Technicians unplug an optical cable by this grip, working between crowded ports. It pulls a steel slider. Zero is the tab's front end, on the cord's axis; y runs away from the port.

- Slider tails: two 0.4 mm strips at x ±8.15, z 0 to 4.8, ending at y 6.8. Each has 2.2 mm holes at y 1.8 and 4.8, z 2.4.
- The plug's shell ends at y -3.2.
- Between the tails runs the cord's boot, 7.2 mm in diameter, tapering to 4.4 mm at y 32.1, then the 3 mm cord. Both must stay free to bend.
- Neighbouring plugs are 22 mm apart; a cabinet door closes at y 76.9.
- Pull: 90 N by finger, along y, and 2.4 mm of travel.
- Indoors, 0 to 70 °C; it is bent aside often.
- Quantity: 100,000 a year.

It must bend aside yet hardly stretch, which suits a hard TPU, 64 Shore D. Moulding it over the tails saves a joint: the plastic runs through their holes, and each tail's two plugs shear on four faces at 45 / (4 x 3.8) = 3 MPa.

The tab is a loop 18.6 mm wide, which leaves 3.4 mm to the next one. Its rails stand 14.2 mm apart, clear of the boot. Each is 2.2 mm wide at the top and 3 mm high; with draft, the two carry 90 N at 7 MPa in tension and up to 12 MPa in bending. Around the tails the roots are 7.5 mm high, then slope down to the rails.

The grip starts at y 38.1, behind the boot, and ends at 50.6, well short of the door. It is a 1.3 mm web at the top of the rails, dished underneath so that a rim stops the finger. The web stays above the cord.

CAD program (FreeCAD, mm):

```python
"""Pull tab. Its origin is at the roots. keyed: less the slider's tails, over which it is moulded."""

import math

import FreeCAD as App
import Part
from FreeCAD import Vector

LENGTH = 72.4
DRAFT = 1
STRIP, CORNER_R = 0.4, 0.2
TAIL_X = 8.15  # middle of the strip
TAIL_END, TAIL_Z, KEY_D, KEYS = 82.4, 4.8, 2.2, [(77.4, 2.4), (80.4, 2.4)]
TAB_W, TAB_Y, TAB_END, TAB_Z = 18.6, 75.6, 126.2, 6
RAIL_W, WEB_Y = 2.2, 113.7
RAIL_H, WEB_T = 3, 1.3
ROOT_Z, ROOT_END, ROOT_FOOT, ROOT_BEVEL = -1.5, 83.2, 86.7, 2.5


def prism(points, direction):
    """A polygon, extruded."""
    return Part.Face(Part.makePolygon(points + points[:1])).extrude(direction)


def make_tail():
    """The end of one arm of the slider."""
    x = TAIL_X - STRIP / 2
    tail = Part.makeBox(STRIP, TAIL_END - LENGTH, TAIL_Z, Vector(x, LENGTH, 0))
    corners = [
        e
        for e in tail.Edges
        if abs(e.CenterOfMass.y - TAIL_END) < 1e-6 and abs(e.tangentAt(e.FirstParameter).x) > 0.9
    ]
    tail = tail.makeFillet(CORNER_R, corners)
    # the tab's plastic runs through these
    for y, z in KEYS:
        tail = tail.cut(Part.makeCylinder(KEY_D / 2, STRIP, Vector(x, y, z), Vector(1, 0, 0)))
    return tail


keyed = True

r, inner = TAB_W / 2, TAB_W / 2 - RAIL_W
height = TAB_Z - ROOT_Z
shrink = height * math.tan(math.radians(DRAFT))
start = TAB_Y - 1  # the roots are trimmed to length below
up = Vector(0, 0, 1)

# widest at the top, narrowing by the draft on its way down
tab = prism(
    [
        Vector(-r, start, TAB_Z),
        Vector(r, start, TAB_Z),
        Vector(r - shrink, start, ROOT_Z),
        Vector(-r + shrink, start, ROOT_Z),
    ],
    Vector(0, TAB_END - r - start, 0),
)
tab = tab.fuse(Part.makeCone(r - shrink, r, height, Vector(0, TAB_END - r, ROOT_Z), up, 180))

# the gap between the rails widens by as much, round its corners too
gap = prism(
    [
        Vector(-inner, start, TAB_Z),
        Vector(inner, start, TAB_Z),
        Vector(inner + shrink, start, ROOT_Z),
        Vector(-inner - shrink, start, ROOT_Z),
    ],
    Vector(0, WEB_Y - start, 0),
)
gap_end = prism(
    [
        Vector(-inner, WEB_Y, TAB_Z),
        Vector(-inner, WEB_Y + shrink, ROOT_Z),
        Vector(-inner, WEB_Y, ROOT_Z),
    ],
    Vector(2 * inner, 0, 0),
)
corner = Part.makeCone(shrink, 0, height, Vector(inner, WEB_Y, ROOT_Z), up, 90)
gap = gap.multiFuse([gap_end, corner, corner.mirror(Vector(0, 0, 0), Vector(1, 0, 0))])
tab = tab.cut(gap.removeSplitter())

# the rails are lower than the roots
side = [
    (TAB_Y, TAB_Z),
    (TAB_Y + shrink, ROOT_Z),
    (ROOT_END, ROOT_Z),
    (ROOT_FOOT, TAB_Z - RAIL_H),
    (TAB_END + 1, TAB_Z - RAIL_H),
    (TAB_END + 1, TAB_Z),
]
tab = tab.common(prism([Vector(-TAB_W, y, z) for y, z in side], Vector(2 * TAB_W, 0, 0)))

# finger dish
dish_r = inner + 0.3
dish_z = TAB_Z - RAIL_H
a = Vector(dish_r, WEB_Y, dish_z)
b = Vector(dish_r, TAB_END - r, dish_z)
c = Vector(-dish_r, TAB_END - r, dish_z)
d = Vector(-dish_r, WEB_Y, dish_z)
dish = Part.Wire(
    [
        Part.LineSegment(a, b).toShape(),
        Part.Arc(b, Vector(0, TAB_END - r + dish_r, dish_z), c).toShape(),
        Part.LineSegment(c, d).toShape(),
        Part.LineSegment(d, a).toShape(),
    ]
)
tab = tab.cut(Part.Face(dish).extrude(Vector(0, 0, RAIL_H - WEB_T)))

# bevels at the roots
bevel = [(r - 0.8, TAB_Y), (inner, TAB_Y + ROOT_BEVEL), (-inner, TAB_Y + ROOT_BEVEL), (-r + 0.8, TAB_Y)]
tab = tab.cut(prism([Vector(x, y, ROOT_Z) for x, y in bevel], Vector(0, 0, 0.9)))

if keyed:
    tail = make_tail()
    tab = tab.cut(tail).cut(tail.mirror(Vector(0, 0, 0), Vector(1, 0, 0)))

result = tab.removeSplitter().translated(Vector(0, -TAB_Y, 0))
Part.show(result)
```
